Job: the roof of a quadcopter's body, which carries a strapped-on battery and action camera. They press on its middle with 31 N at full thrust.

Datum: craft centre, x across, nose at -y, z from the roof's underside.
- Eight M3 standoffs, 5 mm across: (±16.5, ±27), (±16.5, -65), (±11.5, 86).
- Camera side plates, 2.5 mm thick, each with an upward tab 4 mm long at (±10.75, -62). Their horns rise in front of y = -72.8.
- Camera pivot at y = -70, z = -12.65. The lens is 14 mm across, reaches 14.5 mm ahead of the pivot and tilts up to 45°.
- Two 4.1 mm battery leads rise side by side at y = 76. An 8 mm antenna mast, leaning 25° aft, crosses the roof's level at y = 92.5.

Propeller discs start 27 mm from the centre line. 3,000 a year, flown dry.

Between the standoffs at y = ±27 the roof is a beam 54 mm long. In 2 mm phenolic laminate, 39.4 mm wide, 31 N at the middle gives 31 x 54 / 4 / 26 = 16 MPa and about 0.5 mm of sag. That is enough, so the plate is routed from flat sheet with no ribs.

At 45° the lens rim rises about 2 mm above the underside, and a straight front edge, chamfered like the rest, would clear the lens by only 0.5 mm, so the front has a notch 17 mm wide. The front edge stops at y = -72.5, just behind the horns. An open rear notch, 12.6 mm wide and more at its mouth, lets the leads and the mast through.

The tab slots have dog-bone ends, because a round cutter leaves no square corner. The sides swell beside the standoffs at y = ±27, and the waist between them keeps a strap from sliding. The upper and lower outer edges are both chamfered 0.5 mm for the strap. It passes under the roof and bends hardest round the lower one, which if left square can chafe it through, and then the battery falls.

The part in CadQuery (millimetres):

```python
"""Top plate."""

import math

import cadquery as cq

TOP_T = 2
SIDE_T = 2.5
EDGE_CHAMFER = 0.5
M3_HOLE = 3.2
POST_X, POST_Y, NOSE_POST_Y = 16.5, 27, -65
TAIL_POST_X, TAIL_POST_Y = 11.5, 86
TAB_Y = -62
TAB_L = 4
TAB_PLAY = 0.1
SHEET_PLAY = 0.25
DOG_BONE_W = 1.3
DOG_BONE_L = 4.2
CAMERA_W = 19
SIDE_X = (CAMERA_W + SIDE_T) / 2


def four(x, y):
    return [(x, -y), (-x, -y), (-x, y), (x, y)]


def two(x, y):
    return [(x, y), (-x, y)]


ARM_POSTS = four(POST_X, POST_Y)
END_POSTS = two(POST_X, NOSE_POST_Y) + two(TAIL_POST_X, TAIL_POST_Y)


def symmetric(half):
    """A whole outline from the corners (x, y, radius) of its +x half."""
    return half + [(-x, y, r) for x, y, r in reversed(half) if x]


def outline(corners):
    """A closed wire through corners (x, y, radius)."""
    wire = cq.Workplane("XY")
    for i, (x, y, r) in enumerate(corners):
        corner = cq.Vector(x, y, 0)
        back = (cq.Vector(*corners[i - 1][:2], 0) - corner).normalized()
        ahead = (cq.Vector(*corners[(i + 1) % len(corners)][:2], 0) - corner).normalized()
        half_angle = back.getAngle(ahead) / 2
        start = corner + back * (r / math.tan(half_angle))
        middle = corner + (back + ahead).normalized() * (r / math.sin(half_angle) - r)
        end = corner + ahead * (r / math.tan(half_angle))
        wire = wire.lineTo(start.x, start.y) if i else wire.moveTo(start.x, start.y)
        wire = wire.threePointArc((middle.x, middle.y), (end.x, end.y))
    return wire.close()


def dog_bones(points):
    """The slots for the side plates' tabs, with reliefs for the cutter at their corners."""
    relief_y = (TAB_L + TAB_PLAY - DOG_BONE_W) / 2
    return (
        cq.Workplane("XY")
        .pushPoints(points)
        .rect(SIDE_T + SHEET_PLAY, TAB_L + TAB_PLAY)
        .extrude(TOP_T)
        .pushPoints([(x, y + dy) for x, y in points for dy in (-relief_y, relief_y)])
        .slot2D(DOG_BONE_L, DOG_BONE_W)
        .extrude(TOP_T)
    )


camera_notch = [(0, -62, 8), (5.5, -63.5, 4), (8.5, -68, 3), (8.5, -72.5, 1)]
side = [(15.5, -72.5, 3), (20.3, -68, 4), (20.3, -35, 20), (21.5, -24, 8), (19.7, -13, 20), (19.7, 9, 20), (21.7, 21, 8), (20.3, 35, 20), (20.3, 62, 40), (17, 82, 15)]
lead_notch = [(12.5, 91, 3), (7.3, 91, 2), (6.3, 72, 3), (0, 68.5, 6)]

plate = (
    outline(symmetric(camera_notch + side + lead_notch))
    .extrude(TOP_T)
    .faces("|Z")
    .edges()
    .chamfer(EDGE_CHAMFER)  # the battery strap bends round both
)
holes = cq.Workplane("XY").pushPoints(ARM_POSTS + END_POSTS).circle(M3_HOLE / 2).extrude(TOP_T)

result = plate.cut(dog_bones(two(SIDE_X, TAB_Y))).cut(holes)
```
